- Side member of a floor-standing machine's cabinet frame, level, between two upright steel posts 580 mm apart. The posts are 40 mm square.
- Datum: the member's middle; lengths run along it.
- A steel plate lies on top, held by M5 screws at -240, 0 and 240, on a line 20 mm in from the frame's outer face.
- A sheet cover lies flat on the outer face, held by M5 screws at -270, -90, 90 and 270, 20 mm below the plate. Both come off for service, and nothing may stand proud under them.
- Worst load: two cross beams, at -28 and 248, each press down with 600 N.
- Indoor air.
- 120 a year.

The rail has to join two 40 mm posts, stay flat on two faces and hold M5 screws in a thin wall. Square tube of 40 x 40 x 3 in S235 does this: it is sawn to 580 and drilled, and its faces run flush with the posts.

Taken as simply supported, the worst moment is 372 N x 262 mm = 97 N m. With a section modulus of about 4,800 mm³ that gives 20 MPa, so the wall is chosen for the screws and the welds, not for bending.

Three millimetres is too little thread for covers that are often removed. Each screw gets a blind rivet nut instead. Its 7 mm hole is countersunk to 9, so that the head lies flush and plate and cover sit flat. There are three seats on top and four outside.

The nuts go in after coating. Until then the seven open holes let hot air out during welding, and the rail needs no vent of its own.

The part in build123d (millimetres):

```python
"""Side rail."""

from build123d import *

UP = (0, 0, 1)
RIGHT = (1, 0, 0)
FRONT = (0, -1, 0)
BACK = (0, 1, 0)
CUT = Mode.SUBTRACT
RIVET_HOLE = 7
RIVET_HEAD = 9
CAB_Y = 330
TUBE = 40
TUBE_WALL = 3
TUBE_R = 4.5
PLATE_SCREW_YS, COVER_SCREW_YS = (-240, 0, 240), (-270, -90, 90, 270)


def at(point, z=UP, x=None):
    """A place whose z axis points along z."""
    return Location(Plane(origin=point, z_dir=z, x_dir=x or (BACK if abs(Vector(z).X) > 0.99 else RIGHT)))


def slab(w, h, r, z0, z1, points=((0, 0),), mode=Mode.ADD, plane=Plane.XY):
    with BuildSketch(plane.offset(z0)) as outline:
        with Locations(*points):
            RectangleRounded(w, h, r) if r else Rectangle(w, h)
    extrude(outline.sketch, z1 - z0, mode=mode)


def turned(profile, place=Location(), mode=Mode.ADD):
    """Revolves (radius, z) corners about the z axis of place."""
    with BuildSketch(Plane(place * Plane.XZ.location)) as section:
        Polygon(*profile, align=None)
    revolve(section.sketch, Axis.Z.located(place), mode=mode)


def frame_tube(length):
    """Square tube along x, its middle at the origin."""
    slab(TUBE, TUBE, TUBE_R, -length / 2, length / 2, plane=Plane.YZ)
    slab(TUBE - 2 * TUBE_WALL, TUBE - 2 * TUBE_WALL, TUBE_R - TUBE_WALL, -length / 2, length / 2, mode=CUT, plane=Plane.YZ)


def rivet_seat(mouth, out):
    r, head = RIVET_HOLE / 2, RIVET_HEAD / 2
    turned([(0, 0), (head, 0), (r, r - head), (r, -TUBE_WALL), (0, -TUBE_WALL)], at(mouth, out), CUT)


with BuildPart() as rail:
    frame_tube(2 * (CAB_Y - TUBE))
    for y in PLATE_SCREW_YS:
        rivet_seat((y, 0, TUBE / 2), UP)
    for y in COVER_SCREW_YS:
        rivet_seat((y, -TUBE / 2, 0), FRONT)

result = rail.part
```
